- Fixed shelf along the front of a linear stage. An energy chain rolls out on it, and its cables end at a connector panel.
- Datum: stage centre, x along travel, y outward, z from the bench.
- Stage side: straight edge at y 96. Three clamps at x −87.5, 87.5 and 275 hold from above at z 6, each with M3 threads 10 mm either side of its centre, at y 100.
- Chain: 50 wide, centred on y 131, underside at z 6. Its fixed end screws down with M3 at x −128.5, y 109.25 and 152.75, and a cable clamp at y 131. The loop reaches about x 350.
- Connector panel: 54 wide, 8 thick, centred on x −181, y 124, standing at z 6. M3 threads in its foot at y 117.5 and 143.5.
- Nothing may stand below z 0.
- Load: chain and cables, under 1 kg, and plugs pushed in by hand.
- Forty a year, indoors.

A flat shelf under a light chain needs no flanges, so this is a 3 mm sheet of 5052, laser-cut and then milled for its grooves and countersinks. With its top at z 6 its underside is 3 mm above the bench. All screws that enter from below are countersunk M3 and end flush.

The sheet is 60 mm wide, from y 96 to 156, which takes the full chain. It runs to x 428, well past the loop. At the other end a tongue 55 mm wide reaches x −186 and carries the connector panel, so chain end and panel stay in line on one piece.

The chain's end and the cable clamp screw straight into M3 threads in the sheet, which saves loose nuts underneath. Six shallow grooves run along the chain's bed, and four spare 3.4 mm holes lie near the far end. The outer corner there is clipped by 13 mm and the top edges are chamfered.

CAD program (build123d, mm):

```python
"""X front tray. Outward is -y here, so the brief's y values appear with a minus sign; x and z are the same."""

from types import SimpleNamespace as Sizes
from build123d import *

CLEAR = {2: 2.4, 2.5: 2.9, 3: 3.4, 4: 4.5, 5: 5.5, 6: 6.6}  # ISO 273
CSK_D = 6.72  # ISO 10642 M3
RAIL_15 = Sizes(length=820, w=15, h=15, waist=11, pitch=60, holes=14, screw=4, screw_l=20, hole=4.5, head=7.5, sink=5.3,
                top=28, gap=4.3, block_w=34, block_l=61.4, steel_l=39.4, bolts=(26, 26), deep=5)
RAIL_12 = Sizes(length=450, w=12, h=8, waist=10, pitch=25, holes=18, screw=3, screw_l=10, hole=3.5, head=6, sink=4.5,
                top=13, gap=3, block_w=27, block_l=34.7, steel_l=21.7, bolts=(15, 20), deep=3.5)
MOTOR_X = Sizes(pole=16, magnet=(12, 40, 4), plates=4, plate_w=58, plate_t=5.8, bolt_y=24.5, screw_l=12,
                length=160, coils=9, yoke=8, end_turn=8, hang_y=8, cable=3.9)
MOTOR_Y = Sizes(pole=12, magnet=(10, 25, 3), plates=3, plate_w=41, plate_t=4.8, bolt_y=16, screw_l=10,
                length=96, coils=6, yoke=6, end_turn=6, hang_y=7, cable=3.2)
BUMPER_X = Sizes(d=21, h=18, stroke=9, joules=16, screw=(5, 12), at=(-13.5, 13.5))
BUMPER_Y = Sizes(d=12, h=11, stroke=5, joules=3, screw=(3, 8), at=(-8, 8))
X = Sizes(name="X", fixed="base", moving="X carriage", at=-3, stroke=600,
          length=860, foot=96, foot_h=27, edge_h=9, half=80, wall_h=33, lip=66, top=74, crown=15, lid_y=54,
          pockets=(-275, -87.5, 87.5, 275), pocket_l=32, bolt_y=87.5, cap_screws=((85, 13, 2.2), (70, 19.5, 4)),
          tray=(-137, 428), tray_z=3, clamps=(-87.5, 87.5, 275), tray_holes=(311, 399),
          skin=4, saddle=72, floor=10, trough=30, seat=20, gutter=23.5, rail_y=54, block_x=63, rail=RAIL_15, motor=MOTOR_X, head_y=36,
          bumper=BUMPER_X, rib=34, lip_gap=2, web=5.5, groove=87.2, cap_screw_l=16, cap_screw_grade="12.9",
          car=100, wing=98.5, table=87, table_screw=(5, 25), block_screw=10, chain_x=-115, chain_z=62)
Y = Sizes(name="Y", fixed="X carriage", moving="Y carriage", at=81, stroke=300,
          length=524, foot=75, foot_h=20, edge_h=6, half=60, wall_h=26, lip=44, top=50, crown=13, lid_y=32,
          pockets=(-237.5, -150, -62.5, 62.5, 150, 237.5), pocket_l=30, bolt_y=67.5, cap_screws=((62.5, 9.5, 2.4),),
          tray=(-92, 260), tray_z=0, clamps=(-62.5, 62.5, 237.5), tray_holes=(249,),
          car=68, wing=77, table=61, table_screw=(4, 20), chain_x=-65, chain_z=51.5,
          skin=3, saddle=53, floor=6, trough=21.5, seat=19.5, gutter=20.5, rail_y=39, block_x=42, rail=RAIL_12, motor=MOTOR_Y, head_y=25.5,
          bumper=BUMPER_Y, rib=26, lip_gap=1.5, web=4.8, groove=66, block_screw=6, cap_screw_l=12, cap_screw_grade=None)
X.frame = Location()
Y.frame = Location((X.at, 0, X.table), (0, 0, 90))
for stage in (X, Y):
    stage.slide = stage.frame * Pos(stage.at, 0, 0)
    stage.deck = stage.seat + stage.rail.top  # underside of the carriage
    stage.roof = stage.lip - stage.lip_gap  # top of the carriage
    stage.lane = -stage.motor.magnet[1] / 2 - 5.5  # signal channel along the carriage
    stage.ceiling = stage.roof - stage.web  # underside of the webs that pass through the side seals
    stage.channel = stage.ceiling + 0.8  # floor of the lead channels
CLAMP_PITCH = 20
CLAMP_BOLT = 4
TRAY_W, TRAY_T, TRAY_CLIP, TRAY_CHAMFER, TRAY_HOLE_Y = 60, 3, 13, 0.6, (12.5, 48)
GROOVES, GROOVE_PITCH, GROOVE_W, GROOVE_DEEP = 6, 8, 2, 0.3
TONGUE_END, PANEL_Y, PANEL_W, PANEL_T, PANEL_BOLTS = -186, 124, 54, 8, (-19.5, 6.5)
CHAIN_OUT = 32.5
END_X = 13.5
END_Y = 21.75
STRAP_X = -8
DOWN = (Align.CENTER, Align.CENTER, Align.MAX)
CUT = Mode.SUBTRACT
FACING = {"+z": (0, 0, 0), "-z": (180, 0, 0), "+x": (0, 90, 0), "-x": (0, -90, 0), "+y": (-90, 0, 0), "-y": (90, 0, 0)}


def spots(points, facing="+z"):
    """Places on a face, each with its z pointing out of the metal."""
    return [Location(point, FACING[facing]) for point in points]


def drilled(places, diameter, depth):
    with Locations(*places):
        Cylinder(diameter / 2, depth, align=DOWN, mode=CUT)


def countersunk(places, depth):
    drilled(places, CLEAR[3], depth)
    with Locations(*places):
        Cone(CLEAR[3] / 2, CSK_D / 2, (CSK_D - CLEAR[3]) / 2, align=DOWN, mode=CUT)


def outline(corners, plane=Plane.XY, mirrored=False):
    """A sketch through corners (a, b) or (a, b, radius); mirrored adds the other half."""
    if mirrored:
        corners = [*corners, *((-c[0], *c[1:]) for c in reversed(corners))]
    with BuildSketch(plane) as sketch:
        with BuildLine():
            Polyline(*(c[:2] for c in corners), close=True)
        make_face()
        for a, b, radius in (c for c in corners if len(c) == 3):
            fillet(sketch.vertices().sort_by_distance((a, b, 0))[0], radius)
    return sketch.sketch


def row(count, pitch):
    return [(k - (count - 1) / 2) * pitch for k in range(count)]


def tray_spots(s, xs, z, side):
    return spots(((x + dx, side * (s.foot + CLAMP_BOLT), z) for x in xs for dx in row(2, CLAMP_PITCH)), "-z")


def panel_place(side):
    return Pos(TONGUE_END + PANEL_T / 2 + 1, side * PANEL_Y, X.tray_z + TRAY_T)


def panel_spots(z):
    return spots(((0, y, z) for y in PANEL_BOLTS), "-z")


def tray_outline(s, side):
    (start, end), out = s.tray, s.foot + TRAY_W
    corners = [(end, s.foot), (end, out - TRAY_CLIP, 4), (end - TRAY_CLIP, out, 4), (start + 4, out)]
    if s is X:  # a tongue carries the connector panel
        edge = PANEL_Y + PANEL_W / 2
        corners += [(start - 3, edge), (TONGUE_END, edge, 1), (TONGUE_END, s.foot)]
    else:
        corners += [(start, out - 4), (start, s.foot)]
    return outline([(c[0], side * c[1], *c[2:]) for c in corners], Plane.XY.offset(s.tray_z))


def groove_lines(s, side):
    return [side * (s.wing + CHAIN_OUT + y) for y in row(GROOVES, GROOVE_PITCH)]


s = X
side = -1

top = s.tray_z + TRAY_T
with BuildPart() as tray:
    extrude(tray_outline(s, side), TRAY_T, dir=(0, 0, 1))
    chamfer([edge for edge in tray.edges().group_by(Axis.Z)[-1] if abs(edge.center().Y) > s.foot + 1], TRAY_CHAMFER)
    with BuildSketch(Plane.XY.offset(top)):
        for y in groove_lines(s, side):
            SlotCenterPoint((s.tray[1], y), (s.chain_x, y), GROOVE_W)
    extrude(amount=-GROOVE_DEEP, mode=CUT)
    countersunk(tray_spots(s, s.clamps, s.tray_z, side), TRAY_T)
    drilled(spots((x, side * (s.foot + y), top) for x in s.tray_holes for y in TRAY_HOLE_Y), CLEAR[3], TRAY_T)
    drilled(spots((s.chain_x - END_X, side * (s.wing + CHAIN_OUT + y), top) for y in (-END_Y, END_Y)), 3, TRAY_T)
    drilled(spots([(s.chain_x + (-END_X if s is X else STRAP_X), side * (s.wing + CHAIN_OUT), top)]), 3, TRAY_T)  # strain relief
    if s is X:
        countersunk([panel_place(side) * spot for spot in panel_spots(-TRAY_T)], TRAY_T)

result = tray.part
```
